We need a housing for the circuit board under a desktop robot arm, 5 a year. It hangs beneath a 4 mm star-shaped plate whose underside is 24 mm above the table: a disc of 52 mm radius with four arms, about 36 mm wide where they leave it, that taper to tips of 7 mm radius centred 105 mm out. M3 threads 4 mm deep start at the plate's top face, on a 44 mm radius, 50° round from each arm; the plate has clearance holes there. The feet leave a circle of 160 mm free.

The board is 76 x 45 x 1.6 mm with holes at ±34 and ±18.75 mm. Two leads leave over one short edge: a USB plug with a 10.6 x 7 mm grip, centred 6 mm to one side and 7 mm above the board's underside, and a 3 mm power lead, 9.5 mm to the other side and 5.6 mm up. Two more leads, each with a loop of slack, run from plugs on the board up into the arm through a 66 mm hole in the plate. The power lead will get tugged. A technician must be able to take the housing off alone.

A round cup 120 mm across fits inside the feet, and its floor hangs 4 mm clear of the table. It is PLA, printed open side up. The wall is 3 mm, which three beads from each side fill completely; the floor is 2 mm.

Four 10 mm pillars rise 20 mm to the plate's underside. M3 x 25 screws run up through them and the plate into the threads, so four screws free the cup. It is then let down on the slack of the two leads to the arm, and these are unplugged. The wall rises past the plate and is notched to the arms' outline with 0.3 mm of play, which locates it. It ends 0.4 mm below the plate's top face, so it can't hold off whatever lies on the plate.

The board sits on four bosses 4 mm high with holes for tapping screws, 9 mm off centre toward the leads. Two notches, open at the top, let the plugged-in leads drop in from above. Just inside the wall the power lead lies on a small bridge, where a cable tie takes the tug.

CAD program (CadQuery, mm):

```python
"""Hub. The cup under the star, which houses the bus board.

z = 0 is the cup's underside, 4 mm above the table; STAR_TOP, BOARD_Z and POWER_LEAD_Z count from the table. x runs along an arm of the star."""

import math
import cadquery as cq

PLAY = 0.3  # between the cup and the star's arms
LAYER = 0.2  # of the prints
LEAD_IN = 0.4  # from the cup's rim up to the star's top face
M3_HOLE = 3.3
M3_HEAD_ROOM = 6.4
INSERT_L = 4
TAPPING_PILOT = 1.8
TIE_POST = 4
STAR_TOP = 28
STAR_T = 4
STAR_R = 105
STAR_TIP_R = 7
STAR_HUB_R = 52
STAR_ARM_W = 36
HUB_D, HUB_BOTTOM, HUB_WALL, HUB_FLOOR, HUB_EDGE = 120, 4, 3, 2, 2
HUB_SCREW_R, HUB_SCREW_ANGLE, HUB_SCREW_L, HUB_BOSS_D = 44, 50, 25, 10
BOARD_T = 1.6
BOARD_X, BOARD_TURN, BOARD_LIFT, BOARD_BOSS_D = 9, 10, 4, 5.6
BOARD_HOLES = [(x, y) for x in (-34, 34) for y in (-18.75, 18.75)]
NANO_AT = (16.3, 6)
USB_Z = 5.4
USB_GRIP = (20, 10.6, 7)
POWER_AT = (8, -9.5)
POWER_Z = 4
LEAD_D = 3
ANCHOR_L, ANCHOR_SLOT, HUB_ANCHOR_X = 9, 3.4, 52.2
UP = (True, True, False)
BOARD_Z = HUB_BOTTOM + HUB_FLOOR + BOARD_LIFT
POWER_LEAD_Z = BOARD_Z + BOARD_T + POWER_Z


def polar(r, angle):
    return r * math.cos(math.radians(angle)), r * math.sin(math.radians(angle))


def bed_recess(d, depth, hole):
    """A recess up from the print bed at z = 0. Two layers bridge it crosswise, so that the hole above needs no support."""
    bridge = (
        cq.Workplane("XY")
        .circle(d / 2)
        .extrude(depth + LAYER)
        .intersect(cq.Workplane("XY").box(hole, 2 * d, depth + LAYER, centered=UP))
    )
    return (
        cq.Workplane("XY")
        .circle(d / 2)
        .extrude(depth)
        .union(bridge)
        .union(cq.Workplane("XY").box(hole, hole, depth + 2 * LAYER, centered=UP))
    )


def tie_anchor(height):
    """A bridge along x on z = 0: the lead lies on it, and a cable tie passes under it."""
    slot = cq.Workplane("XY").box(ANCHOR_SLOT, TIE_POST, height - TIE_POST, centered=UP)
    return cq.Workplane("XY").box(ANCHOR_L, TIE_POST, height, centered=UP).cut(slot)


def star_room():
    """The star's outline with play, for the pockets that locate it."""
    root = math.sqrt(STAR_HUB_R**2 - (STAR_ARM_W / 2) ** 2)
    dx, dy = STAR_R - root, STAR_ARM_W / 2
    x, y = polar(STAR_TIP_R, math.degrees(math.atan2(dy, -dx) - math.acos(STAR_TIP_R / math.hypot(dx, dy))))
    arm = ((STAR_R + x, -y), (STAR_R + STAR_TIP_R, 0), (STAR_R + x, y), (root, dy), polar(STAR_HUB_R, 45), (dy, root))
    star = cq.Workplane("XY").moveTo(root, -dy)
    for cos, sin in ((1, 0), (0, 1), (-1, 0), (0, -1)):
        b, c, d, e, f, g = ((px * cos - py * sin, px * sin + py * cos) for px, py in arm)
        star = star.lineTo(*b).threePointArc(c, d).lineTo(*e).threePointArc(f, g)
    return (
        star.close()
        .offset2D(PLAY)
        .extrude(STAR_T)
        .edges("|Z")
        .filter(lambda edge: math.hypot(edge.Center().x, edge.Center().y) < STAR_HUB_R + 1)
        .fillet(5 - PLAY)
    )


def notch(y, z, width, r):
    """A notch through the cup's wall, open at the rim, in line with the board."""
    depth = HUB_WALL + 1.5
    return (
        cq.Workplane("XY", origin=(HUB_D / 2 - depth, y, z))
        .box(depth, width, height, centered=(False, True, False))
        .edges("|X")
        .fillet(r)
        .rotate((0, 0, 0), (0, 0, 1), BOARD_TURN)
    )


height, seat = STAR_TOP - HUB_BOTTOM - LEAD_IN, STAR_TOP - STAR_T - HUB_BOTTOM

hub = (
    cq.Workplane("XY")
    .circle(HUB_D / 2)
    .extrude(height)
    .edges("<Z")
    .chamfer(HUB_EDGE)
    .edges(">Z")
    .fillet(1.5)
)
hub = hub.cut(cq.Workplane("XY", origin=(0, 0, HUB_FLOOR)).circle(HUB_D / 2 - HUB_WALL).extrude(height))
hub = hub.cut(star_room().translate((0, 0, seat)))

screws = cq.Workplane("XY").polarArray(HUB_SCREW_R, HUB_SCREW_ANGLE, 360, 4)
recess = bed_recess(M3_HEAD_ROOM, STAR_TOP + INSERT_L - HUB_SCREW_L - HUB_BOTTOM, M3_HOLE).val()
hub = hub.union(screws.circle(HUB_BOSS_D / 2).extrude(seat, combine=False))
screws = cq.Workplane("XY").polarArray(HUB_SCREW_R, HUB_SCREW_ANGLE, 360, 4)
hub = hub.cut(screws.circle(M3_HOLE / 2).extrude(seat, combine=False))
screws = cq.Workplane("XY").polarArray(HUB_SCREW_R, HUB_SCREW_ANGLE, 360, 4)
hub = hub.cut(screws.eachpoint(lambda loc: recess.moved(loc)))

board_bosses = (
    cq.Workplane("XY", origin=(BOARD_X, 0, HUB_FLOOR))
    .pushPoints(BOARD_HOLES)
    .circle(BOARD_BOSS_D / 2)
    .extrude(BOARD_LIFT)
    .rotate((0, 0, 0), (0, 0, 1), BOARD_TURN)
)
board_pilots = (
    cq.Workplane("XY", origin=(BOARD_X, 0, 0))
    .pushPoints(BOARD_HOLES)
    .circle(TAPPING_PILOT / 2)
    .extrude(HUB_FLOOR + BOARD_LIFT)
    .rotate((0, 0, 0), (0, 0, 1), BOARD_TURN)
)
hub = hub.union(board_bosses).cut(board_pilots)

hub = hub.union(
    tie_anchor(POWER_LEAD_Z - LEAD_D / 2 - HUB_BOTTOM - HUB_FLOOR)
    .translate((HUB_ANCHOR_X, POWER_AT[1], HUB_FLOOR))
    .rotate((0, 0, 0), (0, 0, 1), BOARD_TURN)
)

# notches for the USB plug and the power lead
hub = hub.cut(notch(NANO_AT[1], BOARD_Z + BOARD_T + USB_Z - USB_GRIP[2] / 2 - 1 - HUB_BOTTOM, USB_GRIP[1] + 2, 1))
hub = hub.cut(notch(POWER_AT[1], POWER_LEAD_Z - LEAD_D / 2 - 0.5 - HUB_BOTTOM, LEAD_D + 1, 1.9))

result = hub
```
